The tail of a survey aircraft hangs on a boom, whose sleeve is held at two places in the body. This wall holds the front end; a former 143 mm further aft holds the rear.

- Coordinates: x to the left of the centre plane, z up from the belly, mm.
- Sleeve: 18 across, centred at x = 0, z = 113.
- Tail load: 12 N up or down, 551 behind the former.
- Side plates: 3 thick, inner faces at x = -82 and 82, slots from z = 88 to 104.
- Camera frame: a tab 40 wide, z = 33 to 36.
- Parachute floor: 3 thick, underside at z = 138, slots 16 wide at x = -66 and 66.
- A flat six-core lead passes at x = -44, z = 130.
- Air flows through towards the tail.
- Quantity: 3,000 a year.

The boom acts as a lever, so the front end of its sleeve pulls with 12 x 551 / 143 = 46 N. On an 18 mm sleeve in a 3 mm sheet that is a bearing stress of 0.85 MPa, which plywood stands easily. It is laser cut and glued.

The load decides where the wood stays. Above the air window there is a beam 42 mm deep, from z = 96 to 138, with the 18.2 mm hole for the sleeve in it. It keeps 16 mm of wood above the hole and 8 mm below. Side tabs take the load on into the side plates, and two head tabs lock the floor.

The window under the beam is up to 140 mm wide and starts at z = 44. The six-core lead gets a notch 18 mm wide and 12 mm deep in the top edge, well to the side of the sleeve. A notch at the foot takes the camera frame's tab.

The model, in CadQuery:

```python
"""Rear bulkhead. Its upper beam holds the front of the boom's sleeve.

It lies flat on z = 0: x runs to the left of the centre plane, y up from the belly, z ahead.
"""

import cadquery as cq

PLY = 3  # frame plywood
BOOM_Z = 113
FRAME_X = 85
TRAY_Z = 30
FLOOR_Z = 138
FRAME_Z = TRAY_Z + PLY
SLOT_PLAY = 0.2
REAR_BULKHEAD = [(54, FRAME_Z), (74, 56), (FRAME_X - PLY, 78), (FRAME_X - PLY, FLOOR_Z)]
REAR_WINDOW, LEAD_NOTCH = [(48, 44), (64, 62), (70, 78), (70, 96)], (44, 18, 12)  # notch: x, width, depth
FOOT_TAB, HEAD_TAB, SIDE_TAB = 40, (66, 16), (88, 104)  # head tabs: x, width
MAIN_D = 16
SLEEVE_WALL = 1
SLEEVE_D = MAIN_D + 2 * SLEEVE_WALL


def both_sides(half):
    """A symmetric outline from its half at x >= 0."""
    return [*half, *((-x, y) for x, y in reversed(half) if x)]


def bulkhead_blank(half, window):
    """With tabs for the floor and the side plates, and a slot for the camera frame."""
    opening = cq.Workplane("XY").polyline(both_sides(window)).close().extrude(PLY).edges("|Z").fillet(8)
    return (
        cq.Workplane("XY")
        .polyline(both_sides(half))
        .close()
        .extrude(PLY)
        .pushPoints(both_sides([(HEAD_TAB[0], FLOOR_Z + PLY / 2)]))
        .rect(HEAD_TAB[1], PLY)
        .extrude(PLY)
        .pushPoints([(0, sum(SIDE_TAB) / 2)])
        .rect(2 * FRAME_X, SIDE_TAB[1] - SIDE_TAB[0])
        .extrude(PLY)
        .cut(opening)
        .pushPoints([(0, FRAME_Z + PLY / 2)])
        .rect(FOOT_TAB + SLOT_PLAY, PLY + SLOT_PLAY)
        .cutThruAll()
    )


x, wide, deep = LEAD_NOTCH
notch = cq.Workplane("XY").center(-x, FLOOR_Z).rect(wide, 2 * deep).extrude(PLY).edges("|Z").fillet(4)
result = (
    bulkhead_blank(REAR_BULKHEAD, REAR_WINDOW)
    .pushPoints([(0, BOOM_Z)])
    .circle((SLEEVE_D + SLOT_PLAY) / 2)
    .cutThruAll()
    .cut(notch)
)
```
